An insulated wire is pushed down on to this contact, which must cut through to the copper and hold a gas-tight joint without a tool. It links the wire to a circuit board in a data jack. Heights z are in mm from the lower edge of the jack's face.

- Wire: solid copper of 0.40 to 0.64, up to 1.22 over the insulation; its axis comes to rest at z 12.4, square to the contact.
- Other wires cross above, from z 14.35 up.
- The cap that pushes the wires down closes over the fork. Its pocket is 2.15 wide at z 11.3 and 1.7 at its roof, z 14.15.
- Neighbours stand in the same row at 2.7 pitch and must stay clear.
- Plastic block: a seat at z 8.4, 2.0 thick, with a slot 1.1 x 0.4. The contact goes in from above and must stay upright.
- Board: 0.9 hole between z 2.5 and 1.5, soldered. The joint mustn't take the push.
- Push: up to 22 N.
- Current 1.5 A, dry rooms.
- Four a jack, 4,000,000 a year.

The contact is a flat fork of phosphor bronze C52100, 0.4 thick, stamped in a progressive die and then tinned. No bend is needed.

The slot is 0.32 wide, so even 0.40 copper spreads the tines. That is 0.8 of the thickness, about as narrow as a punch will last. A V 0.75 wide at the top centres the wire. The wire rests 1.6 below the tips and 2.8 above the slot's root, where a 0.45 relief hole spreads the strain. The tines taper outside, from 2.2 overall to 1.05 at the tips, to share the bending. I estimate 13 N on a 0.51 wire, to be tested.

The tips end at z 14.0, 0.35 below the crossing wires, and the 2.2 width leaves 0.5 to the next fork.

The thickest wire sets the width of the tips. Copper of 0.64 spreads each tine by 0.16 at the wire. At the tip that becomes 0.25 if the tine turns at its root, or 0.31 if it bends all along. With tips 1.4 wide the cap's pocket would leave only 0.13 and 0.16, and the tines would press on its walls. Tips of 1.05 leave 0.24 and 0.34. The V is no wider than 0.75 so that each tip keeps 0.15 of metal.

Shoulders on the seat take the push: 22 N on 0.44 mm² is 50 MPa. Small barbs, 0.08 over the slot's width in all, hold the stem upright. The tail narrows to 0.6 for the board's hole.

The model, in CadQuery:

```python
"""Short IDC contact."""

import cadquery as cq

BOARD_Z = 1.5
BOARD_T = 1.0
BOARD_TOP = BOARD_Z + BOARD_T
TAIL_Z = 1.2
TIGHT = 0.08  # by so much the barbs are wider than the block's slot
WIRE_Z = (15.0, 12.4)
BLADE_W, BLADE_T, TIP_W, STEM_W, TAIL_W, SEAT_Z = 2.2, 0.4, 1.05, 1.1, 0.6, 8.4  # the tips have room to spread in the cap's pocket
SLOT_W, VEE_W, VEE_DEPTH, RELIEF_D = 0.32, 0.75, 0.6, 0.45
FORK_UP, FORK_DOWN = 1.6, 2.8  # the tines' tips and root from the wire's axis
SEAT_T = 2.0


def both_sides(right):
    return right + [(-x, z) for x, z in reversed(right)]


def blade_outline(wire_z):
    stem, barb_z, top = STEM_W / 2, SEAT_Z - SEAT_T / 3, wire_z + FORK_UP
    return both_sides([(TAIL_W / 2 - 0.1, TAIL_Z), (TAIL_W / 2, TAIL_Z + 0.3), (TAIL_W / 2, BOARD_TOP + 0.3), (stem, BOARD_TOP + 0.8),
                       (stem, barb_z - 0.6), (stem + TIGHT / 2, barb_z), (stem, barb_z), (stem, SEAT_Z), (BLADE_W / 2, SEAT_Z),
                       (BLADE_W / 2, wire_z - FORK_DOWN + 0.3), (TIP_W / 2, top), (VEE_W / 2, top), (SLOT_W / 2, top - VEE_DEPTH)])


wire_z = WIRE_Z[1]

# the V leads the wire into the slot, whose edges cut its insulation
blade = (
    cq.Workplane("XZ")
    .polyline(blade_outline(wire_z)).close()
    .extrude(BLADE_T / 2, both=True)
    .edges("|Y and >Z").edges("<X or >X").fillet(0.15)
)

fork_root = cq.Workplane("XZ", origin=(0, 0, wire_z - FORK_DOWN))
relief = fork_root.circle(RELIEF_D / 2).extrude(BLADE_T, both=True)
slot = fork_root.rect(SLOT_W, FORK_DOWN + FORK_UP, centered=(True, False)).extrude(BLADE_T, both=True)

result = blade.cut(relief).cut(slot)
```
